Two flat skins, each 4 mm thick and 600 mm square, make up the deck of a small robot. This piece holds them 20 mm apart along one side edge.

Its centreline lies 7 mm inside the skins' edge. Six M4 screws pass down through both skins on that line, 85 mm apart and centred on the deck's length. The middle two run on into a hanger below and clamp it up against the deck. Screw heads on the lower skin come within 12 mm of the centreline on the inner side.

A damper pushes up on the lower skin with 230 N, 16 mm inboard of the line, near each end. We need ten a year.

The job is to keep a 20 mm gap and take screw clamping, so a plain bar does it. I use 10 x 20 mm 6061-T6 flat bar on edge, sawn to 600 mm, so that the skins are backed over their whole length. The 20 mm side is stock size and needs no machining.

A width of 10 mm leaves 2.75 mm of metal on each side of a 4.5 mm screw hole. It stays 2 mm inside the deck's edge and 7 mm clear of the screw heads inboard.

The six holes go straight through and carry no thread: the screws clamp skin, bar and skin as one stack. They are drilled in a jig, since all three layers must line up.

CAD program (CadQuery, mm):

```python
"""Side rib."""

import cadquery as cq

CLEAR = {3: 3.4, 4: 4.5, 5: 5.5, 8: 9}
DECK = 600
RIB_WIDTH, RIB_HEIGHT = 10, 20
DECK_SCREW_PITCH = 85
DECK_SCREW_Y = [DECK_SCREW_PITCH * (k - 2.5) for k in range(6)]

result = (
    cq.Workplane("XY")
    .box(RIB_WIDTH, DECK, RIB_HEIGHT, centered=(True, True, False))
    .faces(">Z")
    .workplane(origin=(0, 0, RIB_HEIGHT))
    .pushPoints([(0, y) for y in DECK_SCREW_Y])
    .hole(CLEAR[4])
)
```
